A pair of folding scissors, part of a pocket knife, has to reopen by itself. This part does it, 20,000 a year.

Take the centre of its seat as datum, with x toward the scissors' rivet and y toward the thumb lever. The seat is a 1.5 mm hole through 2.2 mm of steel, open on the +x side by a mouth of 1.2 mm. The fixed shank's edge runs along y = -0.5. The lever turns about (20.6, 0.45). Shut, its inner face lies along y = 1.2; open, it has swung 27 degrees away and passes (4.9, 9.3). Frame plates 2.3 mm apart cover both sides when folded.

The lever should still be pushed gently at full opening, yet the torque about the rivet may not pass 40 N mm when shut. Tens of thousands of strokes, in damp and lint. It has to go in last, with the scissors already riveted.

Shut, only 1.7 mm is left between shank and lever, yet the end must follow the lever out to 9.3 mm. A coil with that travel does not fit, so this is a hairpin of flat strip, 0.15 x 2.1 mm and about 30 mm long. It runs toward the rivet, turns in a loop 1.45 mm across and comes back to the lever.

The strip is hard 301 stainless, bent and then stress relieved. I estimate 1,000 to 1,090 MPa when shut, against a strength of 1,400; a 0.3 mm strip would see about double and break. As the jaws shut, the legs meet behind the loop and roll on each other, which spares it. The tail is bent 14 degrees further than it sits, and pressing the leaf shut once settles it.

The root is a curl 1.59 mm across, pressed into the 1.5 mm seat from one face, so it needs no fastener. The push at full opening is small and has to be tried.

CAD program (CadQuery, mm):

```python
"""Leaf. A hairpin of flat spring wire, about the middle of its curl.

The curl is drawn free, but the tail as it sits in the open scissors: the 14 degrees that it is bent further are not in this shape.
"""

import math

import cadquery as cq

SEAT_D = 1.5
LEAF_T = 0.15
LEAF_W = 2.1
LEAF_GRIP = 0.09
CURL_R, CURL_START = (SEAT_D + LEAF_GRIP - LEAF_T) / 2, 300
LEAF_BENDS = [*[(-125, CURL_R)] * 2, (56.5, CURL_R), (-40, 17.2), *[(104, 0.65)] * 2, (-49, 4), (-19, 27)]


def along_bend(at, way, radius, angle):
    """The point reached from at, heading way degrees, after a turn by angle."""
    r = math.copysign(radius, angle)
    a, b = math.radians(way), math.radians(way + angle)
    return at[0] + r * (math.sin(b) - math.sin(a)), at[1] + r * (math.cos(a) - math.cos(b))


def leaf_path():
    start = math.radians(CURL_START)
    at, way = (CURL_R * math.cos(start), CURL_R * math.sin(start)), CURL_START - 90
    path = cq.Workplane("XY").moveTo(*at)
    for angle, radius in LEAF_BENDS:
        middle = along_bend(at, way, radius, angle / 2)
        end = along_bend(at, way, radius, angle)
        path = path.threePointArc(middle, end)
        at, way = end, way + angle
    return path.wire()


path = leaf_path()
leaf = (
    cq.Workplane(cq.Plane(path.val().startPoint(), xDir=(0, 0, 1), normal=path.val().tangentAt(0)))
    .rect(LEAF_W, LEAF_T)
    .sweep(path, transition="transformed")
)

result = leaf
```
